- Encloses the encoder's socket and cable on the near side of a moving carriage. The socket must stay open to its plug from the rear.
- Datum: the front lower corner of the side plate's outer face; x rearward, y outward, z up.
- The side plate is flat and 51.5 mm high. A keeper continues its face down to z −12. Both are aluminium and can be tapped.
- Socket holder: x 44.5 to 51.5, z 3.5 to 28, standing out to y 11.7. The socket's body runs forward to x 33.5, axis at y 6, z 21.5.
- Cable duct: crosses the carriage's front, x −10 to 0, z 33.5 to 51.5, and ends at y 13.5. A 3.3 mm cable drops from its underside and passes a tie saddle at x 16.5, z 20.5.
- Room: out to y 29; granite at z −17.
- Load: handling only. Clean room, wiped with isopropanol.
- 200 a year.

The cable comes down ahead of the side plate and then turns back to the socket, so the cover has to reach forward past the plate's front end.

- **61.5 × 63 × 13.5 mm.** Its outer face lies level with the duct's end and its front with the duct's front. A notch takes the duct's end with 0.2 mm of gap.
- **Hollow 12 mm deep.** It clears the socket holder by 0.3 mm and leaves a 1.5 mm outer wall, which thins to 1.1 mm at the rounded front corner. It opens to the rear for the plug and up into the notch for the cable. Ahead of the side plate it is also open inward, 7.5 mm wide and 30 mm high, so that it can go on over the cable. There the cable is covered outside, in front and below but not enclosed, which misses the brief: once the cover is on, the opening must be closed from inside with aluminium foil tape, stuck to the cover and turned onto the side plate's front end.
- **Four M2.5 screws,** two into the side plate and two into the keeper. The upper front one would fall in the cable's path, so a boss is left round it and the cable passes in front and below. The heads are sunk.
- **Rounded outside.** The front corner has a 4 mm radius and the top edge a 1 mm chamfer.
- **Milled from 6061-T6 flat bar,** tumbled and anodised: 200 a year would not repay a mould.

The model, in FreeCAD:

```python
"""Near cover.

The origin lies 92.5 mm behind the brief's datum, at the middle of the side plate's length.
Here y runs inward, so the far face is the one that lies on the side plate.
"""

import FreeCAD as App
import Part
from FreeCAD import Vector

FAR = Vector(0, 1, 0)

M2_5_CLEARANCE, M2_5_COUNTERBORE = 2.9, 5.2
CARRIAGE_L = 185
SIDE_H = 51.5
KEEPER_T = 12  # the keepers run the carriage's full length
DUCT_H = 18
EDGE_CHAMFER = 1
GRIP_X = -76
COVER_X, COVER_Z, COVER_T, COVER_R, COVER_GAP = (-102.5, -41), -11.5, 13.5, 4, 0.2
COVER_SCREW_X, COVER_SCREW_Z = (-87.5, -47.5), (28, 32)
COVER_DEPTH, COVER_WALL, COVER_BOSS, POCKET_R = 12, 2.5, 3.5, 3.5
NOTCH_Z = SIDE_H - DUCT_H - COVER_GAP
HOLDER_Z = (-18, 6.5)
SOCKET_Z = 21.5

OPEN = 10  # an open pocket runs out so far past the edge
COVER_SINK = 2.7
COVER_HOLES = list(zip(COVER_SCREW_X, COVER_SCREW_Z)) + [(x, -KEEPER_T / 2) for x in COVER_SCREW_X]
ROOM_Z = (SOCKET_Z + HOLDER_Z[0] - 0.4, SOCKET_Z + HOLDER_Z[1] + 0.4)
ROOM_X = COVER_X[0] + COVER_WALL
BOSS_X = (COVER_SCREW_X[0] - COVER_BOSS, COVER_SCREW_X[0] + COVER_BOSS)
BOSS_Z = COVER_SCREW_Z[0] - COVER_BOSS


def pocket(x, z):
    """A box that is milled out from the far face, between two corners."""
    box = Part.makeBox(x[1] - x[0], COVER_DEPTH, z[1] - z[0], Vector(x[0], -COVER_DEPTH, z[0]))
    corners = [e for e in box.Edges if e.BoundBox.YLength > COVER_DEPTH / 2]
    return box.makeFillet(POCKET_R, corners)


cover = Part.makeBox(COVER_X[1] - COVER_X[0], COVER_T, SIDE_H - COVER_Z, Vector(COVER_X[0], -COVER_T, COVER_Z))

# notch for the duct
notch_x = COVER_X[0] - OPEN
cover = cover.cut(Part.makeBox(-CARRIAGE_L / 2 + COVER_GAP - notch_x, COVER_T + 2 * OPEN, DUCT_H + OPEN,
                               Vector(notch_x, -COVER_T - OPEN, NOTCH_Z)))

top_edge = [e for e in cover.Edges
            if abs(e.CenterOfMass.z - SIDE_H) < 0.01 and abs(e.CenterOfMass.y + COVER_T) < 0.01]
cover = cover.makeChamfer(EDGE_CHAMFER, top_edge)
front_edge = [e for e in cover.Edges
              if abs(e.CenterOfMass.x - COVER_X[0]) < 0.01 and abs(e.CenterOfMass.y + COVER_T) < 0.01]
cover = cover.makeFillet(COVER_R, front_edge)

cover = cover.cut(pocket((BOSS_X[1], COVER_X[1] + OPEN), ROOM_Z))  # socket room
cover = cover.cut(pocket((ROOM_X, GRIP_X), (ROOM_Z[0], BOSS_Z)))  # cable way
cover = cover.cut(pocket((ROOM_X, BOSS_X[0]), (ROOM_Z[0], NOTCH_Z + OPEN)))  # way to the duct

# screws
for x, z in COVER_HOLES:
    mouth = Vector(x, -COVER_T, z)
    cover = cover.cut(Part.makeCylinder(M2_5_CLEARANCE / 2, COVER_T, mouth, FAR))
    cover = cover.cut(Part.makeCylinder(M2_5_COUNTERBORE / 2, COVER_SINK, mouth, FAR))

result = cover.removeSplitter()
Part.show(result)
```
